The cradle is the latched lever that carries the breaker's spring toggle. Released, it opens the contacts even if the handle is held at ON. Positions are (x, z) in mm from its pivot, latched, x toward the line end, z toward the handle.

- Pivot: 4 mm pin, between spacers 1.7 apart.
- Upper links: 4 mm rivet shoulder at (-16.2, -7.4), links 1.7 apart.
- Knee: at ON its 4.5 mm collar, at (-13.1, -19.0), must stop against the cradle on its line-end side. A trip must drag it back.
- Latch: pivot (-36.0, -0.5). Its tooth holds the cradle down at (-31.2, 4.1) with about 86 N; once free, the cradle must push it aside and rise 15°.
- Reset: a 3 mm pin moves from (-10.1, -2.2) to (-17.2, -1.1), pressing the cradle 3° past latched with up to 182 N. At ON it stands at (-2.5, -6.6).

Pivots and latch are greased. We need 100,000 a year.

Links, knee, latch and reset pin all meet the cradle in one plane, so a single flat blank can serve them. I use 1.5 mm C45, which leaves 0.1 mm each side between spacers and links. It is hardened to 48 HRC because the nose slides under the latch, then tumbled smooth and phosphated to hold grease.

The nose's face slopes at 27°. Its push then passes about 3 mm beside the latch's pivot and turns the latch away once that is free. The rim below the nose spans 18°, so the tooth has a surface to ride on through the 15° of a trip.

The reset pin enters a slot that is open toward the hub, and the slot's lower face follows the pin's path. About 1.8 mm of steel remains between this face and the links' eye; the arm above the slot is at least 4.1 mm deep. Below the eye, a heel stops the knee at ON and drags it back on a trip. Both holes are 4.1 mm.

CAD program (build123d, mm):

```python
"""Cradle."""

from math import atan2, cos, degrees, radians
from build123d import *

def polar(radius, angle):
    return turned(Vector(radius, 0), angle)


def turned(point, angle):
    return Vector(point).rotate(Axis.Z, angle)


def heading(way):
    return degrees(atan2(way.Y, way.X))


def corner(point, radius=0):
    return point.X, point.Y, radius


TILT = 2
PIN_PLAY = 0.1
BAR = Vector(-4.5, 15)
ARM_PIN = Vector(11.5, 3)
OVERTRAVEL = 5
YOKE = Vector(-1.7, 23.5)
CRADLE = Vector(15.5, 47)
TO_OFF = 15.5
CRADLE_TRIP = 15
LINK = 12
LOWER_LEAN = 23.5
UPPER_LEAN = 15
HARD_T = 1.5
PIN_D = 3
AXLE_D = 4
HUB_R = 3.8
RESET_PIN = Vector(7.8, 21)
RIM = 31.5
NOSE = 172.5
TOOTH_SLOPE = 27
KNEE_COLLAR = 4.5
DRIVE_ON = BAR + turned(ARM_PIN, -OVERTRAVEL)
KNEE_ON = DRIVE_ON + polar(LINK, 90 + LOWER_LEAN) - CRADLE  # as the cradle sees it
LINK_EYE = KNEE_ON + polar(LINK, 90 + UPPER_LEAN)


def reset_face(share):
    """The point of the cradle on which the reset pin bears at that share of the way from tripped to OFF."""
    pin, further = (turned(YOKE + turned(RESET_PIN, TILT + s * TO_OFF) - CRADLE, (1 - s) * CRADLE_TRIP) for s in (share, share + 0.01))
    return pin + polar(PIN_D / 2, heading(further - pin) + 90)


CRADLE_OUTLINE = [
    (-3.3, -HUB_R, 3.3), (HUB_R, -HUB_R, 3.7), (HUB_R, HUB_R, 3.7), (-18, 6.1, 10), corner(polar(RIM, NOSE) + polar(3.8, -TOOTH_SLOPE), 1.5),  # hub and back
    corner(polar(RIM, NOSE), 0.4), corner(polar(RIM / cos(radians(9)), NOSE + 9), RIM - 6), corner(polar(RIM, NOSE + 18), 0.5),  # nose and rim
    corner(LINK_EYE + Vector(-3, -4), 4),
    *[corner(KNEE_ON + turned((KNEE_COLLAR / 2 + x, z), UPPER_LEAN), r)  # the heel stops the knee at ON and drags it open on a trip
      for x, z, r in ((0, 7, 2), (0, -0.8, 0.4), (3, 0.1, 1))],
    *[corner(reset_face(share), 1) for share in (-0.4, 0, 0.33, 0.67, 1)],
    (-22.5, 2.1, 1.5), (-4.3, 0.4, 1.2)]
CRADLE_HOLES = [(p, AXLE_D + PIN_PLAY) for p in ((0, 0), LINK_EYE)]
CUT = Mode.SUBTRACT


def rounded(corners):
    with BuildSketch() as sketch:
        Polygon(*[c[:2] for c in corners], align=None)
        for x, y, radius in corners:
            if radius:
                fillet(sketch.vertices().sort_by_distance((x, y))[0], radius)
    return sketch.sketch


def plate(plane, corners, thickness, holes=(), mode=Mode.ADD):
    """Extrudes an outline with its holes (place, diameter) to both sides of a plane."""
    with BuildSketch(plane) as sketch:
        add(rounded(corners))
        for place, diameter in holes:
            with Locations(place):
                Circle(diameter / 2, mode=CUT)
    extrude(sketch.sketch, amount=thickness / 2, both=True, mode=mode)


with BuildPart() as cradle:
    plate(Plane.XZ, CRADLE_OUTLINE, HARD_T, CRADLE_HOLES)

result = cradle.part
```
